This cross frame hangs the front of a drone's pod from the wing. Heights are from the ground, widths from the keel plane; 200 a year.

- Shell outside: half width 129 at height 378, top 484, bottom 190; an oval of exponent 2.2 above and 2.8 below. Its wall is 0.9, with a seam strip 16 × 0.4 inside at the bottom.
- Two wing bearers, 4 thick, inner faces at ±95, end here in tabs 22 high centred at 380. Together they carry 330 N.
- Longerons of 10 pass at ±80, height 335.
- Two 3 mm decks, undersides at 275 and 247, each end in tabs 30 wide at ±36.
- An equipment drawer, 164 wide and 32 high, slides through on the longerons. Two M3 screws at ±20, height 329, hold it, in nuts with 4 mm barrels.
- A 4 mm latch pin passes at height 468.
- Power leads pass at ±96, height 293, in bundles up to 25.

Everything meets this frame in one plane, so a flat plate does it: 4 mm birch plywood, laser-cut with all its slots in one go. The outline stays 1.1 mm inside the shell's surface, for the wall and a bond line, and is cut flat at the bottom for the seam strip; the top is cut alike, as on the other full frames.

Each bearer brings 165 N onto a 4 × 4 mm edge, about 10 MPa, which plywood bears; the glue helps. Tab slots have 0.15 mm of play.

The large upper window is 180 wide. Its lower edge drops to height 340 over 166 mm, so that the drawer passes with 1 mm at each side. Small notches open the longerons' holes at the top, where the wood would otherwise run out to feather edges in the drawer's way.

The leads get 30 mm holes, and the latch pin 4.4 mm. Two lower windows take out weight.

The part in CadQuery (millimetres):

```python
"""Front frame."""

import math
import cadquery as cq

POD_WALL = 0.9
GLUE = 0.2
POD_TAPE = (16, 0.4)
LEAN = 0.03  # draft of a shell at its seam
ROOM = POD_WALL + GLUE
PLY, FRAME_T, SLOT_PLAY = 3, 4, 0.15
POD = [(6, 17, 309, 275, 292), (15, 32, 321, 264, 294), (35, 53, 341, 251, 301), (80, 79, 372, 235, 314), (150, 106, 410, 215, 332),
       (250, 123, 447, 203, 352), (350, 129, 471, 197, 366), (450, 130, 482, 193, 374), (580, 128, 484, 190, 378), (700, 124, 478, 190, 378),
       (850, 114, 456, 198, 370), (1000, 91, 421, 222, 354), (1100, 66, 392, 248, 340), (1175, 43, 368, 274, 326)]
POD_FULL = (2.2, 2.8)  # 2 is an ellipse: above and below the chine
POD_STATIONS = [3, 6, 10, 16, 25, 37, 53, 73, 98, 128, 165, 205, *range(250, 1151, 50), 1185]
BEARER_Y = 95
BEARER_Z = (364, 396)
BEARER_TAB = 22
FRAME_X = {"front": 543}  # front faces
LONGERON_Y, LONGERON_Z, LONGERON_D = 80, 335, 10
FLOOR_Z = 275
DECK_Z = 247
SHELF_HALF = 82
TAB = 30
TAB_Y = 36
SHELF_Z = LONGERON_Z + LONGERON_D / 2
SHELF_SCREWS = [(y, SHELF_Z - 11) for y in (-20, 20)]
TEE_NUT = (4, 3.7, 10, 0.8)
LATCH_Z = 468
LATCH_D = 4
MAIN_WAY = (96, 293, 30)
FAR = 4000


def table(rows, x):
    """The row at x, on curves that pass through the given rows and never overshoot them."""
    steps = [b[0] - a[0] for a, b in zip(rows, rows[1:])]
    rates = [[(v - u) / h for u, v in zip(a[1:], b[1:])] for a, b, h in zip(rows, rows[1:], steps)]
    inner = [[3 * (g + h) / ((2 * h + g) / p + (h + 2 * g) / q) if p * q > 0 else 0 for p, q in zip(a, b)]
             for a, b, g, h in zip(rates, rates[1:], steps, steps[1:])]
    slopes = [rates[0], *inner, rates[-1]]
    k = min(max(sum(r[0] <= x for r in rows) - 1, 0), len(steps) - 1)
    h = steps[k]
    t = min(max((x - rows[k][0]) / h, 0), 1)
    past = x - rows[k][0] - t * h
    return [(1 + 2 * t) * (1 - t) ** 2 * a + t * (1 - t) ** 2 * h * p + t * t * (3 - 2 * t) * b + t * t * (t - 1) * h * q + past * (p if past < 0 else q)
            for a, b, p, q in zip(rows[k][1:], rows[k + 1][1:], slopes[k], slopes[k + 1])]


def oval(a, wide, high, full):
    """A point of a full oval that leaves its seam (a = 0) with draft: along the seam, and away from it."""
    c, s = math.cos(a), math.sin(a)
    r = (abs(c) ** full + abs(s) ** full) ** (-1 / full)
    return r * c * (wide - LEAN * high * abs(r * s) * abs(r * c)), high * r * s


def pod_point(x, a):
    half, top, bottom, chine = table(POD, x)
    above = math.cos(a) > 0
    z, y = oval(a, top - chine if above else chine - bottom, half, 2 + (POD_FULL[not above] - 2) * (1 - math.exp(-x / 120)))
    return cq.Vector(x, y, chine + z)


def pod_form(wall):
    """The starboard half of the pod, set in by wall and run a little past its seam."""
    sections, steps = [], 20
    for x in POD_STATIONS:
        points, middle = [], (pod_point(x, 0) + pod_point(x, math.pi)) * 0.5
        for k in range(steps + 1):
            p, a = pod_point(x, math.pi * k / steps), min(max(math.pi * k / steps, 0.01), math.pi - 0.01)
            out = (pod_point(x, a + 0.005) - pod_point(x, a - 0.005)).cross(cq.Vector(1, 0, 0)).normalized()
            out = out * math.copysign(1, out.dot(p - middle))
            slope = (pod_point(x + 0.2, a) - pod_point(x - 0.2, a)).dot(out) / 0.4
            points.append(p - out * (wall * math.hypot(1, slope)))
        for k in (0, -1):
            points[k] = cq.Vector(points[k].x, -0.6, points[k].z)
        skin = cq.Edge.makeSpline(points, parameters=list(range(len(points))))
        sections.append(cq.Wire.assembleEdges([skin, cq.Edge.makeLine(points[-1], points[0])]))
    return cq.Solid.makeLoft(sections)


def pod_section(x, wall, thick):
    """The starboard half of the pod's section at x, as a plate that lies on XY."""
    found = pod_form(wall).intersect(cq.Face.makePlane(FAR, FAR, (x, 0, 0), (1, 0, 0)))
    face = max(found.Faces(), key=lambda f: f.Area())
    plane = cq.Plane(origin=(x, 0, 0), xDir=(0, 1, 0), normal=(1, 0, 0))
    solid = cq.Solid.extrudeLinear(face, cq.Vector(thick, 0, 0))
    return cq.Workplane(obj=solid.moved(cq.Location(plane).inverse))


# the outline, with flats for the tape along the seam
half = pod_section(FRAME_X["front"] + FRAME_T, ROOM, FRAME_T)
taped = half.intersect(
    cq.Workplane(origin=(POD_TAPE[0] / 2, 0, 0)).box(FAR, FAR, FAR, centered=(False, True, True))
).val().BoundingBox()
frame = half.intersect(
    cq.Workplane(origin=(0, taped.ymin + POD_TAPE[1], 0))
    .box(FAR, taped.ymax - taped.ymin - 2 * POD_TAPE[1], FAR, centered=(False, False, True))
).mirror("YZ", union=True)

# windows: width, bottom, top
for wide, bottom, top in [(180, SHELF_Z + 4, 450), (140, 286, 318), (120, 205, 238)]:
    frame = frame.cut(
        cq.Workplane(origin=(0, (bottom + top) / 2, 0))
        .box(wide, top - bottom, 3 * FRAME_T)
        .edges("|Z")
        .fillet(min(top - bottom, wide) / 3)
    )

y, z, d = MAIN_WAY
result = (
    frame
    # longerons
    .pushPoints([(LONGERON_Y, LONGERON_Z), (-LONGERON_Y, LONGERON_Z)])
    .circle((LONGERON_D + SLOT_PLAY) / 2)
    .cutThruAll()
    # tabs of the floor and the deck
    .pushPoints([(side * TAB_Y, under + PLY / 2) for under in (FLOOR_Z, DECK_Z) for side in (-1, 1)])
    .rect(TAB + SLOT_PLAY, PLY + SLOT_PLAY)
    .cutThruAll()
    # bearers
    .pushPoints([(side * (BEARER_Y + FRAME_T / 2), sum(BEARER_Z) / 2) for side in (-1, 1)])
    .rect(FRAME_T + SLOT_PLAY, BEARER_TAB + SLOT_PLAY)
    .cutThruAll()
    # latch, main ways and shelf screws
    .pushPoints([(0, LATCH_Z)])
    .circle((LATCH_D + 0.4) / 2)
    .cutThruAll()
    .pushPoints([(-y, z), (y, z)])
    .circle(d / 2)
    .cutThruAll()
    .pushPoints(SHELF_SCREWS)
    .circle(TEE_NUT[0] / 2)
    .cutThruAll()
    # shelf
    .pushPoints([(0, SHELF_Z + 25)])
    .rect(2 * SHELF_HALF + 2, 50)
    .cutThruAll()
    .pushPoints([(-LONGERON_Y, SHELF_Z), (LONGERON_Y, SHELF_Z)])
    .rect(6, 4)
    .cutThruAll()
)
```
